- Closes an electrical box at the bottom, lets cooling air in and holds the box, estimated at 27 kg, on a compressor's steel deck.
- Datum: the cabinet's front left corner; x right, y back. The deck carries the floor all round its air opening.
- Box walls, inner faces: x 3, y 253.5, and x 476.5 back to y 62; from there a slant runs to x 329, y 253.5. In front, the left wall is folded in as far as x 25 and the right one outward; both flanges have their faces at y 22 and carry the door's seal there.
- Deck: M6 nuts at x/y 40/60, 430/60, 40/200, 290/200; air opening x 175–325, y 52–172. An M6 earth stud at 85/130 needs room for cable lug and socket.
- A filter, 160 × 130 mm, lies over the air opening.
- Door: its 8 mm wide seal needs an upright face at y 22, from 1 to 9 mm above the deck.
- Heat: 450 W, with the air warming by 12 K.
- Live parts above: no finger may pass. 1,500 a year.

The deck supports this floor all round the air opening, so 1.5 mm DC01 will do, laser cut, bent once and coated with the box.

- **Air grille:** 24 slots of 70 × 7 mm within the deck's opening. At 7 mm no finger passes. Their free area is about 116 cm². The heat needs 450 / (1.2 × 1005 × 12) = 0.031 m³/s, which gives 0.031 / 0.0116 = 2.7 m/s.
- **Sill:** the front edge is bent up 12 mm at y 22. It gives the 8 mm door seal its face, though the seal's lowest 2 mm lie over the bend, and it stiffens the box's open side.
- **Earth window:** 44 mm round the deck's stud. The cable lug then sits on the stud itself, with room for a socket, and no painted floor lies between lug and deck.
- **Outline:** it follows the walls, slant included, for welding. Corners are rounded by 2 mm to clear the bends.
- **Screw holes:** four of 7 mm for M6, enough play to meet the nuts in the deck.

CAD program (CadQuery, mm):

```python
"""Box floor."""

import cadquery as cq

PANEL_HOLE = 7  # ISO 273 coarse, for the panels' M6 screws
SHEET = 1.5
FLANGE = 25
BOX_FRONT, BOX_BACK = 22, 255  # electrical box
BOX_RIGHT, BOX_KNEE, BOX_CORNER = 478, 62, 330  # its right wall runs in at a slant
BOX_FLOOR_SCREWS = [(40, 60), (430, 60), (40, 200), (290, 200)]
AIR_SLOT, AIR_SLOT_PITCH = 7, 10  # in the box's grilles: no finger passes
FLOOR_INLET_AT = (250, 112)
FLOOR_INLET = (150, 120)
SILL = 12
BASE_EARTH, EARTH_WINDOW = (85, 130), 44  # the base's stud stands up through the box's floor


def box_plan(front):
    """Floor and ceiling are welded in between the box's walls."""
    left, back, right = 2 * SHEET, BOX_BACK - SHEET, BOX_RIGHT - SHEET
    return [(left, front), (right, front), (right, BOX_KNEE - 0.6), (BOX_CORNER - 0.9, back), (left, back)]


w, h = FLOOR_INLET

plate = (
    cq.Workplane("XY")
    .polyline(box_plan(BOX_FRONT + 3 * SHEET))
    .close()
    .extrude(SHEET)
    .edges("|Z")
    .fillet(2)
)

sill = (
    cq.Workplane("YZ", origin=(FLANGE + 1, 0, 0))
    .moveTo(BOX_FRONT, SILL)
    .lineTo(BOX_FRONT, 2 * SHEET)
    .tangentArcPoint((BOX_FRONT + 2 * SHEET, 0), relative=False)
    .lineTo(BOX_FRONT + SILL, 0)
    .lineTo(BOX_FRONT + SILL, SHEET)
    .lineTo(BOX_FRONT + 2 * SHEET, SHEET)
    .tangentArcPoint((BOX_FRONT + SHEET, 2 * SHEET), relative=False)
    .lineTo(BOX_FRONT + SHEET, SILL)
    .close()
    .extrude(BOX_RIGHT - SHEET - 2 - (FLANGE + 1))
)

air_slots = (
    cq.Workplane("XY", origin=(*FLOOR_INLET_AT, 0))
    .rarray(w / 2, AIR_SLOT_PITCH, 2, h // AIR_SLOT_PITCH)
    .rect(w / 2 - 5, AIR_SLOT)
    .extrude(SHEET)
    .edges("|Z")
    .fillet(3)
)

screw_holes = cq.Workplane("XY").pushPoints(BOX_FLOOR_SCREWS).circle(PANEL_HOLE / 2).extrude(SHEET)
earth_window = cq.Workplane("XY").pushPoints([BASE_EARTH]).circle(EARTH_WINDOW / 2).extrude(SHEET)

result = plate.union(sill).cut(air_slots).cut(screw_holes).cut(earth_window)
```
